A roller under a printer's rail must be pressed up against it, then stay put. This part carries the roller on a 6 mm steel plate that has one 6.6 mm hole, with an M6 x 12 screw put in from the far side. The roller is 16 mm wide and runs on two bearings of 8 mm bore, whose inner rings are 12.5 mm across; its near face stands 14.5 mm from the plate. A fitter needs at least 0.5 mm of height adjustment either way, with a spanner, while the roller is in place. The roller's middle may be loaded with 170 N. It must come off for service. Quantity: 800 a year.

The adjustment comes from the axle itself. Its M6 thread is 0.8 mm off centre, so turning the axle about the screw moves the roller up to 0.8 mm either way. Tightening the screw locks it.

I turn it from 12 mm hexagon bar, which leaves spanner flats for 13 mm beside the plate. An 11.8 mm collar follows up to 14.5 mm. It bears on the inner ring only, not on the seals.

The journal is 8.005 mm, a light press in the bearings. At its root 170 N x 8 mm gives 1360 N mm, or 27 MPa. At the plate the moment is 170 x 22.5 = 3800 N mm. The nearest flat is at least 5.2 mm from the screw, so about 740 N of clamping keeps the axle from tipping. Staying put by friction takes more: 170 N across the joint, and 170 x 0.8 = 136 N mm of turning, which is 29 N at a mean radius of 4.7 mm. At a friction of 0.15 that is 199 / 0.15, or about 1330 N. An M6 tightened to 8 N m clamps with some 8000 / (0.2 x 6) = 6700 N.

A groove for a size 6 clip leaves 0.1 mm of end float. Free-cutting steel suits two turning set-ups and a jig for the offset thread, and zinc keeps rust off. The journal is capped in the zinc bath and only oiled: a coat of 5 µm would bring it to 8.015 mm, no longer a light press.

The part in FreeCAD (millimetres):

```python
"""Eccentric axle. Turned by its hexagon to press its roller up against the rail, then locked by its screw"""

import math
import FreeCAD as App
import Part
from FreeCAD import Vector

Z = Vector(0, 0, 1)
ROLLER_WIDTH = 16
EDGE_BREAK = 0.4
AXLE_HEX, AXLE_HEX_LENGTH, AXLE_COLLAR, AXLE_SHOULDER, AXLE_LENGTH, AXLE_JOURNAL = 12, 13, 11.8, 14.5, 33.5, 8.005  # k5 for the bearings
CLIP_GROOVE, CLIP, CLIP_PLAY, END_FLOAT = 6, 0.7, 0.05, 0.1  # for a DIN 6799 clip
ECCENTRIC = 0.8
PITCH = {3: 0.5, 4: 0.7, 5: 0.8, 6: 1, 8: 1.25, 12: 1, 16: 1.5, 18: 1, 22: 1.5}
DRILL_POINT = 118


def tapped(size, spot, depth):
    """A blind thread, drilled three pitches deeper."""
    r = size / 2
    core = (size - PITCH[size]) / 2
    pilot = depth + 3 * PITCH[size]
    point = core / math.tan(math.radians(DRILL_POINT / 2))
    hole = turned([(0, 0), (r, 0), (r, depth), (core, depth), (core, pilot), (0, pilot + point)])
    return hole.translated(spot)


def hexagon(flats, zs):
    r = flats / 2 / math.cos(math.radians(30))
    corners = [Vector(r * math.cos(math.radians(a)), r * math.sin(math.radians(a)), zs[0]) for a in range(0, 360, 60)]
    outline = Part.makePolygon(corners + corners[:1])
    return Part.Face(outline).extrude(Z * (zs[1] - zs[0]))


def turned(outline):
    """Revolves (radius, z) corners about Z."""
    corners = [Vector(r, 0, z) for r, z in outline]
    return Part.Face(Part.makePolygon(corners + corners[:1])).revolve(Vector(0, 0, 0), Z, 360)


CLIP_Z = AXLE_SHOULDER + ROLLER_WIDTH + END_FLOAT
GROOVE = (CLIP_Z, CLIP_Z + CLIP + CLIP_PLAY)

offset = ECCENTRIC

collar, journal = AXLE_COLLAR / 2, AXLE_JOURNAL / 2
part = hexagon(AXLE_HEX, (0, AXLE_HEX_LENGTH))
part = part.fuse(turned([
    (0, AXLE_HEX_LENGTH), (collar, AXLE_HEX_LENGTH), (collar, AXLE_SHOULDER), (journal, AXLE_SHOULDER), (journal, GROOVE[0]),
    (CLIP_GROOVE / 2, GROOVE[0]), (CLIP_GROOVE / 2, GROOVE[1]), (journal, GROOVE[1]), (journal, AXLE_LENGTH - EDGE_BREAK),
    (journal - EDGE_BREAK, AXLE_LENGTH), (0, AXLE_LENGTH)])).removeSplitter()
part = part.cut(tapped(6, Vector(offset, 0, 0), 10))

result = part
Part.show(result)
```
